Cross member for the welded frame of a 30 t floor cart; 180 a year. Datum: cart centre line, heights from the floor.

- Carries the deck (underside at 585) out to side tubes, whose inner faces are at x = ±1045.
- Crosses four 20 mm beam webs at x = ±210 and ±340, from 300 to 585 high. Each is slotted from its top down to 450. Under each pair of webs lies a flange 20 mm thick, from x = ±185 to ±365.
- Crosses 20 mm stringers at x = ±560 and ±780, slotted from below up to 535.
- Battery rails hang on M12 bolts at x = ±430 and ±1012, height 267.5, and may sit up to 3 mm off across the cart or in height.
- A 42.4 mm pipe passes at x = 0, height 530. Bundles of 14 mm cables pass outside the beams on both sides.
- Load: 37 kN down on each side, 600 mm out.
- Nothing lower than 80. Indoors, painted with the frame.

One plate right across the cart does the work of a cross beam and two outriggers, so I laser-cut it from 20 mm S235.

It is slotted from below for the webs and from above for the stringers. Slots are 22 mm wide for 20 mm plate and flare at the mouth, so the webs drop in. The weakest section is over the outer web's slot, where 135 mm of depth is left. There 37 kN × 260 mm gives 158 MPa, without counting the deck.

Outside the beams the plate reaches down to 100 mm above the floor, which gives the rail bolts solid metal beside the windows. Their holes are 18 mm for M12. Two windows of 500 × 260 mm pass the cables and save weight; a smaller one sits between the beams. All have 50 mm corners. The pipe's hole is 4 mm over size and 2 mm low, so the pipe touches its upper edge, where it is welded.

The model, in CadQuery:

```python
"""Bulkhead, drawn lying flat: x runs across the cart from its centre line, y is the height above the floor."""

import math
import cadquery as cq

DECK_W = 2300
DECK_TOP = 600
PLATE = 15
WEB_T = 20
UNDER = DECK_TOP - PLATE
BAND_W = 75
BAND_X = DECK_W / 2 - 30
INNER_X = BAND_X - BAND_W
GIRDER_X = 275
GIRDER_W = 150
GIRDER_LOW = 300
WEB_XS = [s * GIRDER_X + t * (GIRDER_W - WEB_T) / 2 for s in (-1, 1) for t in (-1, 1)]
STRINGER_XS = (-780, -560, 560, 780)
SLOT_PLAY, SLOT_LEAD = 2, 5  # plate to EN 10029 class A may be 1.3 over size
HALVING_DEEP, HALVING_SHALLOW = 450, 535
BELLY = 100
LEG_X = 380
BULKHEAD_WINDOW, BULKHEAD_WINDOW_AT, WINDOW_R = (500, 260), (730, 340), 50
TUNNEL_WINDOW, TUNNEL_Z = (260, 110), 410
CONDUIT_D = 42.4
CONDUIT_Z = 530
PIPE_PLAY = 4  # a cross plate may stand 1 off either way in its slots, and pipe to EN 10255 may be bowed and 0.6 over size
CONDUIT_HOLE_Z = CONDUIT_Z - PIPE_PLAY / 2
RAIL_H = 65
RAIL_Z = 205
RAIL_FOOT_HOLE = 30
RAIL_FOOT_XS = (-1012, -430, 430, 1012)
RAIL_HOLE_D = 18
RAIL_BOLT_Z = RAIL_Z + RAIL_H / 2 + RAIL_FOOT_HOLE


def mirrored(half):
    """A whole outline from its right half."""
    return [*half, *[(-x, y) for x, y in reversed(half)]]


def halving_slot(thickness, mouth, end):
    """A slot for a crossing plate, flared at its mouth."""
    half, lead = (thickness + SLOT_PLAY) / 2, math.copysign(SLOT_LEAD, end - mouth)
    outline = mirrored([(half + SLOT_LEAD, mouth), (half, mouth + lead), (half, end)])
    return cq.Workplane("XY").polyline(outline).close().extrude(thickness, both=True)


def cross_plate(half, thickness, halving, stringers, windows, rail_holes):
    """A plate across the whole frame, halved into the webs and stringers. Its ends are the outriggers."""
    part = cq.Workplane("XY").polyline(mirrored(half)).close().extrude(thickness / 2, both=True)
    for x in WEB_XS:
        part = part.cut(halving_slot(WEB_T, half[0][1], halving).translate((x, 0, 0)))
    for x in stringers:
        part = part.cut(halving_slot(WEB_T, UNDER, HALVING_SHALLOW).translate((x, 0, 0)))
    part = part.cut(
        cq.Workplane("XY")
        .center(0, CONDUIT_HOLE_Z)
        .circle((CONDUIT_D + PIPE_PLAY) / 2)
        .extrude(thickness, both=True)
    )
    for centre, size in windows:
        window = cq.Workplane("XY").box(*size, 2 * thickness).edges("|Z").fillet(WINDOW_R)
        part = part.cut(window.translate((*centre, 0)))
    return part.cut(
        cq.Workplane("XY")
        .pushPoints(rail_holes)
        .circle(RAIL_HOLE_D / 2)
        .extrude(thickness, both=True)
    )


half = [(LEG_X, GIRDER_LOW), (LEG_X, BELLY), (INNER_X - 45, BELLY), (INNER_X, BELLY + 80), (INNER_X, UNDER)]
x, z = BULKHEAD_WINDOW_AT
windows = [((-x, z), BULKHEAD_WINDOW), ((x, z), BULKHEAD_WINDOW), ((0, TUNNEL_Z), TUNNEL_WINDOW)]

result = cross_plate(half, WEB_T, HALVING_DEEP, STRINGER_XS, windows, [(foot, RAIL_BOLT_Z) for foot in RAIL_FOOT_XS])
```
